Inside each hollow fork of a pallet truck, two bars hold the load roller's lever and are pushed toward the fork's tip at every lift. This part stops them.
Sizes are from the fork's centre line (x) and the floor (z).
- The fork is an open-bottomed channel of 5 mm steel: inner faces at x ±80, top plate's underside at z 80, lower edges at z 15, inner bend radius 7.5.
- The bars end square, 20 wide at x ±60, from z 52 to 80. Each pushes with 7.5 kN.
- Welding leaves the gap to the bars a millimetre or so uncertain, yet both must bear firmly.
- A 4 mm sensor lead runs past at 76 from the centre, z 58, on the left in one fork and on the right in the other.
- Up to 50 mm of length is free. 400 a year.

Since the gap isn't known until the fork is welded, the brace doesn't touch the bars. It carries two M10 threads, at x ±60 and z 66, the middle of each bar's end. Screws are run up against the bars there and locked, so both bear.

The piece is a cross wall of 10 mm S355, laser-cut, with its holes drilled. Ten millimetres gives the M10 thread one diameter of length. Each screw lies 14 mm below the top plate and 20 from a web, so its thrust soon reaches a weld. The brace meets the webs over 30 mm each and the top plate over 145; 15 kN over 205 mm is about 73 N per mm of weld.

Both upper corners are cut back 7.5 mm above z 50. The notches clear the fork's bends and let the lead through on either side, so one piece suits both forks. Its lower edge stays 5 mm inside the fork's.

CAD program (CadQuery, mm):

```python
"""Fork brace. Its jack screws take the push rod's thrust from the pivot bars; the notches pass the tip sensor's lead."""

import cadquery as cq

FORK_W = 170
FORK_Z = 85
FORK_BOTTOM = 15
FORK_T = 5
FORK_R = 7.5
BAR_X = 60
BAR_END_H = 28
BRACE_T = 10
JACK_SCREWS = [(x, FORK_Z - FORK_T - BAR_END_H / 2) for x in (-BAR_X, BAR_X)]  # x, z
FORK_CABLE_Z = 58


def mirrored(corners):
    """The corners of a right half, followed by those of the left one."""
    return [*corners, *[(-x, z) for x, z in reversed(corners)]]


UNDER_FORK = FORK_Z - FORK_T

half = FORK_W / 2 - FORK_T
edge = [(half, FORK_BOTTOM + 5), (half, FORK_CABLE_Z - 8), (half - FORK_R, FORK_CABLE_Z - 8), (half - FORK_R, UNDER_FORK)]

result = (
    cq.Workplane("XZ")
    .polyline(mirrored(edge))
    .close()
    .pushPoints(JACK_SCREWS)
    .circle(10 / 2)
    .extrude(-BRACE_T)
)
```
